The sliding rod of a thickness gauge carries the measuring contact at its lower end and is lifted by its upper end. Measure everything from the lower end face, with the gauge at zero.

- Contact holder: seats on the lower face, with a No. 4-48 UNF screw 5 mm long.
- Lifting screw: M2.5, reaching 4.5 mm in. It clamps a collar on the upper face, at 93.2 mm.
- Bearings: 4.00 mm bores, from 13.2 to 39 mm and from 78.7 to 92.4 mm. The rod rises 12.5 mm and goes in from above.
- Scale carrier: held at 56.2 mm by an M3 set screw with a 2 mm flat tip. It must not slip under 54 N.
- A rubber ring of 3.6 mm bore grips the rod above the carrier.

Tilt and shake are read as error. There is no oil, and paper dust gets in. 10,000 a year.

Dry running in dust calls for a hard, rustproof surface: 420 stainless steel. The rod is turned, and both ends are tapped while it is soft. Then it is vacuum hardened and ground.

Ground to 3.985 mm, it has 0.015 mm of play in the bearings. Over their 79 mm that tilts the contact by about 0.0002 radians.

Both threads are tapped 6 mm deep in holes drilled to 7.5 mm. The contact thread leaves a wall of only 0.57 mm, which that thread in a 4 mm rod can't avoid. The end taper thins it further, to 0.37 mm at the lower face.

The carrier's screw seats in a groove 0.3 mm deep with a 2.3 mm floor. The groove fixes the carrier's height within 0.15 mm either way, and marks from the screw stay below the ground surface, so the rod can still be drawn out through its bearing. Friction holds the carrier against the 54 N: tightened to 0.5 N·m, the screw presses with about 0.5 / (0.2 x 0.003) = 830 N, and a friction of 0.1 on both sides of the rod then holds about 170 N. Short tapers at both ends lead it into the bores.

The model, in CadQuery:

```python
"""Spindle."""

import cadquery as cq

anvil_z = 15
face_t = 2.5
holder_h = 4.8
unf_d = 2.845
unf_drill = 2.35
top_d = 2.5
top_drill = 2.05
tap_depth, drill_depth = 6, 7.5
spindle_d = 3.985
spindle_z, spindle_top = anvil_z + 2 * face_t + holder_h, 118
spindle_len = spindle_top - spindle_z
spindle_lead = (0.2, 0.5)
notch_w = 2.3
notch_depth = 0.3
head_z = 82
carrier_screw_y = -1
notch_z = head_z + carrier_screw_y - spindle_z


def turned(*profile):
    """A solid about z through (diameter, z) points."""
    return (
        cq.Workplane("XZ")
        .polyline([(d / 2, z) for d, z in profile])
        .close()
        .revolve(360, (0, 0, 0), (0, 1, 0))
    )


def spindle_profile():
    """The ground length between the lead-ins; the carrier's screw seats in its groove."""
    floor, half = spindle_d - 2 * notch_depth, notch_w / 2
    return [
        (spindle_d, spindle_lead[1]),
        (spindle_d, notch_z - half - notch_depth),
        (floor, notch_z - half),
        (floor, notch_z + half),
        (spindle_d, notch_z + half + notch_depth),
        (spindle_d, spindle_len - spindle_lead[1]),
    ]


def end(d, drill):
    return [
        (0, drill_depth + 0.3 * drill),
        (drill, drill_depth),
        (drill, tap_depth),
        (d, tap_depth),
        (d, 0),
        (spindle_d - 2 * spindle_lead[0], 0),
    ]


result = turned(
    *end(unf_d, unf_drill),
    *spindle_profile(),
    *[(d, spindle_len - z) for d, z in reversed(end(top_d, top_drill))],
)
```
